- A fixed stub axle for one driven wheel of a wet-floor cleaning robot.
- Datum: the outer face of the steel arm that carries it. The arm is 5 mm thick and has a reamed 12 mm hole.
- Two 6001 bearings (12 mm bore, 8 mm wide) sit side by side from 26 to 42 mm outside the datum.
- A lip seal for a 16 mm shaft runs at 2.2 to 6.2 mm.
- Loads: 245 N on the wheel at 36.5 mm, and up to 170 N of belt pull at 8.7 mm.
- M6 screws with 16 mm washers are available for both ends; the wheel side must come apart for service.
- Water, detergent and hair reach the seal. Quantity: 3,000 a year.

The seal needs a smooth track that won't rust, so I turn the axle from stainless 303. Bearing seat and seal track are cut in one set-up and run true to each other.

It has three steps. A 11.97 mm tenon enters the arm. A 16 mm body, 26 mm long, is at once the shoulder against the arm, the seal's track and the stop for the inner bearing. A 11.98 mm seat takes both bearings.

Tenon and seat are each 0.3 mm shorter than what they pass through, 4.7 mm in the 5 mm arm and 15.7 mm in 16 mm of bearings. The washers therefore clamp the arm and the inner rings, not the axle's own ends. Both ends are tapped M6, 14 mm deep.

The seal goes on from the wheel side, over the outer edge of the 16 mm body. A plain 0.5 mm chamfer at 45° would reach down only to 15 mm, 1 mm short of what a 16 mm seal needs, and could fold or cut the lip. So that edge has a lead-in down to 14 mm at 20° to the axis, 2.5 mm long with its rounded corners. Inside it a flat face of 14 mm remains to stop the inner bearing, the least that a 6001 asks for.

At the arm the moment is 245 × 36.5 + 170 × 8.7 = 10,400 N·mm. If the drilled tenon took it alone, that would be about 65 MPa, well below yield.

The model, in FreeCAD:

```python
"""Axle. It stands on its tenon's free end at z = 0, and z runs toward the wheel; the datum, the arm's outer face, lies at z = 4.7."""

import FreeCAD as App
import Part
from FreeCAD import Vector

ARM_X = 113.5
ARM_T = 5
ARM_OUT = ARM_X + ARM_T / 2
HUB_FACE = 158
PITCH = {6: 1}
EDGE = 0.5


def spun(points):
    """Revolves corners (r, z) about z."""
    corners = [Vector(r, 0, z) for r, z in points]
    face = Part.Face(Part.makePolygon(corners + corners[:1]))
    return face.revolve(Vector(0, 0, 0), Vector(0, 0, 1), 360)


def tapped(size, depth):
    """Corners (r, depth) of a tapped hole, from its mouth to its tip."""
    core, end = (size - PITCH[size]) / 2, depth + 3 * PITCH[size]
    return [(size / 2, 0), (size / 2, depth), (core, depth), (core, end), (0, end + 0.6 * core)]


def rounded(shape, r, z, radius):
    """Fillets the circular edge of radius r at height z."""
    edges = [e for e in shape.Edges if isinstance(e.Curve, Part.Circle)
             and abs(e.Curve.Radius - r) < 0.001 and abs(e.Curve.Center.z - z) < 0.001]
    return shape.makeFillet(radius, edges)


AXLE = dict(steps=[(11.97, ARM_T - 0.3), (16, HUB_FACE - 16 - ARM_OUT), (11.98, 15.7)], taps=((6, 14), (6, 14)))  # seats two 6001 bearings

LEAD_D, LEAD_L = 14.3, 2.3  # the seal's lead-in, 20 degrees to the axis; its rounded foot leaves the inner bearing a flat face of 14


def make_axle():
    """The seal slides up a rounded cone at the body's outer end onto its track."""
    (tenon_d, tenon_l), (body_d, body_l), (seat_d, seat_l) = AXLE["steps"]
    first, last = AXLE["taps"]
    tenon, track, foot, seat = tenon_d / 2, body_d / 2, LEAD_D / 2, seat_d / 2
    end = tenon_l + body_l
    length = end + seat_l

    points = tapped(*first)[::-1]
    points += [(tenon - EDGE, 0), (tenon, EDGE), (tenon, tenon_l)]
    points += [(track - EDGE, tenon_l), (track, tenon_l + EDGE), (track, end - LEAD_L), (foot, end)]
    points += [(seat, end), (seat, length - EDGE), (seat - EDGE, length)]
    points += [(r, length - z) for r, z in tapped(*last)]
    axle = spun(points)

    # the cone's edge on the track, then its foot
    axle = rounded(axle, track, end - LEAD_L, 1)
    return rounded(axle, foot, end, 0.2)


result = make_axle()
Part.show(result)
```
